In a vacuum gauge, this lever turns 2.4 mm of link travel into 265° at the pointer's pinion, which has 12 teeth of module 0.3, 20° pressure angle and a profile shift of +0.4. It is fixed on an arbor with a 3 mm seat, 24.3 mm from the pinion's axis; on the side away from the pinion, the link's 1.5 mm pin sits 6.6 mm from the arbor's axis and an M2 clamp screw 6.5 mm further out, both to be shifted together by 1.5 mm either way to set the span. At mid-scale the link stands at 101° to the line from pinion to arbor, extended, and the reading should be nearly linear; a 4 mm pillar stands 9.1 mm from the arbor's axis, 69° from the direction of the pinion; 30,000 a year, with forces under 0.1 N.

The centre distance gives the pitch of a 150-tooth wheel: 2 × 24.3 / 0.3 - 12. The ratio is 12.5, so 265° at the pinion is 21.2° here, or nine teeth. I cut 20, which leaves five spare at each end for adjustment. A full wheel would run into the pillar.

The teeth are shifted inward by 0.4 module, to match the pinion's outward shift.

The tail is cranked 11°, so that it stands square to the link at mid-scale, for a nearly linear reading. Its slots, 1.6 mm wide for the pin and 2.4 mm for the screw, each allow 3 mm of travel. The webs between and beside them are at least 1.5 mm, enough to stamp cleanly in 1 mm brass.

The blank is stamped, its bore reamed and the teeth hobbed about that bore. The tail ends 17.3 mm from the centre, inside the tooth roots at 22 mm, so the hob passes it.

CAD program (CadQuery, mm):

```python
"""Sector."""

from math import acos, cos, degrees, hypot, pi, radians, sin, tan
import cadquery as cq

CLEARANCE = {2: 2.4, 3: 3.4, 4: 4.3}  # ISO 273 holes; this part uses only the one for M2
MODULE = 0.3
SECTOR_TEETH = 150
TEETH_CUT = 20
PRESSURE_ANGLE, SHIFT, BACKLASH = 20, 0.4, 0.02  # the pinion is shifted out and the sector in
SECTOR_T, SECTOR_HUB, SECTOR_ARM, SECTOR_RIM, SECTOR_BORE = 1, 7, 4, 3, 3
TAIL_R, TAIL_W, TAIL_CRANK, SPAN_ADJUST = 6.6, 5.4, 11, 1.5  # the crank squares tail and link at mid-scale
SLIDER_L = 6.5
SPAN_SCREW = 2
LINK_EYE = 1.6
BLEND_R = 1


def polar(r, angle):
    return (r * cos(radians(angle)), r * sin(radians(angle)))


SECTOR_R = MODULE * (SECTOR_TEETH / 2 + 1 - SHIFT)


def tooth_gap(teeth, shift):
    """The involute gap between two teeth, on +x."""
    pitch_r, alpha = MODULE * teeth / 2, radians(PRESSURE_ANGLE)
    base_r, root_r, top_r = pitch_r * cos(alpha), pitch_r + (shift - 1.25) * MODULE, pitch_r + (shift + 1.2) * MODULE

    def flank(r, side):
        roll = acos(min(1, base_r / r))
        half = (MODULE * (pi / 2 - 2 * shift * tan(alpha)) + BACKLASH) / (2 * pitch_r) + tan(roll) - roll - tan(alpha) + alpha
        return polar(r, side * degrees(half))

    radii = [root_r + (top_r - root_r) * k / 4 for k in range(5)]
    return (
        cq.Workplane("XY")
        .moveTo(*flank(root_r, 1))
        .spline([flank(r, 1) for r in radii[1:]], includeCurrent=True)
        .threePointArc((top_r, 0), flank(top_r, -1))
        .spline([flank(r, -1) for r in radii[-2::-1]], includeCurrent=True)
        .threePointArc((root_r, 0), flank(root_r, 1))
        .close()
        .extrude(SECTOR_T)
    )


def sector_blank():
    half = 180 * TEETH_CUT / SECTOR_TEETH
    tail_plane = cq.Plane(origin=(0, 0, 0), xDir=(*polar(1, TAIL_CRANK), 0), normal=(0, 0, 1))
    arm_l = SECTOR_R - SECTOR_RIM
    tail_l = TAIL_R + SLIDER_L + SPAN_ADJUST

    wedge = (
        cq.Workplane("XY")
        .polyline([(0, 0), polar(2 * SECTOR_R, 180 - half), polar(2 * SECTOR_R, 180 + half)])
        .close()
        .extrude(SECTOR_T)
    )
    arm = cq.Workplane("XY").center(-arm_l / 2, 0).slot2D(arm_l + SECTOR_ARM, SECTOR_ARM).extrude(SECTOR_T)
    tail = cq.Workplane(tail_plane).center(tail_l / 2, 0).slot2D(tail_l + TAIL_W, TAIL_W).extrude(SECTOR_T)
    hub = cq.Workplane("XY").circle(SECTOR_HUB / 2).extrude(SECTOR_T)

    def blended(edge):
        c = edge.Center()
        return c.x < TAIL_R and hypot(c.x, c.y) < SECTOR_R - BLEND_R

    blank = (
        cq.Workplane("XY")
        .circle(SECTOR_R)
        .circle(SECTOR_R - SECTOR_RIM)
        .extrude(SECTOR_T)
        .intersect(wedge)
        .union(arm)
        .union(tail)
        .union(hub)
        .edges("|Z")
        .filter(blended)
        .fillet(BLEND_R)
    )
    for r, width in ((TAIL_R, LINK_EYE), (TAIL_R + SLIDER_L, CLEARANCE[SPAN_SCREW])):  # slots for the span pin and screw
        blank = blank.cut(
            cq.Workplane(tail_plane).center(r, 0).slot2D(2 * SPAN_ADJUST + width, width).extrude(SECTOR_T)
        )
    return blank.cut(cq.Workplane("XY").circle(SECTOR_BORE / 2).extrude(SECTOR_T))


pitch = 360 / SECTOR_TEETH
gap = tooth_gap(SECTOR_TEETH, -SHIFT).val()
gaps = (
    cq.Workplane("XY")
    .polarArray(0, 180 - TEETH_CUT * pitch / 2, TEETH_CUT * pitch, TEETH_CUT + 1)
    .eachpoint(lambda loc: gap.moved(loc), True)
)
sector = sector_blank().cut(gaps)

result = sector
```
